- Job: the anchor in each flank of a driverless stacker by which a crane lifts it. A swivel hoist ring with an M20 thread screws in from outside.
- Datum: the centre of the ring's 22 mm hole in the steel side wall, which is 6 mm thick. The anchor lies against the wall's inner face.
- A 10 mm steel bulkhead meets the wall at a right angle, its face 41 mm behind the datum. Its top edge is 19 mm below the datum.
- Room: a cover's edge hangs 31 mm above the datum, and the same cover comes down 70 mm ahead of it.
- Load: two anchors may carry the whole 2,600 kg truck, so 12.8 kN each on plumb slings and 14.7 kN at 30° from plumb.
- 400 a year.

A 6 mm wall is too thin for a loaded M20 thread, so a 25 mm block stands behind it and gives 1.25 diameters of thread. At 14.7 kN the pressure on the thread's projected area is 14,700 / (20 × 25) = 29 MPa.

The bulkhead stops below the ring, so the block has to reach down to it. It is 80 mm wide and 207 mm tall, and 160 mm of its rear edge lies against the bulkhead. It is welded there and to the wall, which takes the lift into both plates.

Its top is 28 mm above the hole, 3 mm under the cover's edge. S355 plate, profile-cut, suits a flat block with one hole. The thread is tapped after welding, so heat can't distort it. The two front corners are rounded to 20 mm.

The model, in build123d:

```python
"""Lifting block. Lies in the corner between side wall and bulkhead, and is welded to both.

X runs from the truck's load axle toward the rear, Y up from the floor, and Z through the block; the brief's datum lies at LIFT_EYE_AT.
"""

from build123d import *

BULKHEAD_X = 815
LIFT_EYE_AT = (774, 1249)
LIFT_THREAD, LIFTING_BLOCK_X, LIFTING_BLOCK_Z, LIFTING_BLOCK_T = 20, 735, (1070, 1277), 25  # takes a swivel hoist ring


def rounded_line(corners, close=False):
    with BuildLine(mode=Mode.PRIVATE) as line:
        FilletPolyline([c[:2] for c in corners], radius=[c[2] if len(c) > 2 else 0 for c in (corners if close else corners[1:-1])], close=close)
    return line.wire()


class Outline(BaseSketchObject):
    """A face through corners (x, y) or (x, y, radius)."""

    def __init__(self, corners, mode=Mode.ADD):
        face = Face(rounded_line(corners, close=True))
        super().__init__(face if face.normal_at().Z > 0 else -face, mode=mode)


def holes(points, d):
    with Locations(*points):
        Circle(d / 2, mode=Mode.SUBTRACT)


low, top = LIFTING_BLOCK_Z
with BuildPart() as p:
    with BuildSketch():
        Outline([(LIFTING_BLOCK_X, low, 20), (BULKHEAD_X, low), (BULKHEAD_X, top, 10), (LIFTING_BLOCK_X, top, 20)])
        holes([LIFT_EYE_AT], LIFT_THREAD)
    extrude(amount=LIFTING_BLOCK_T)

result = p.part
```
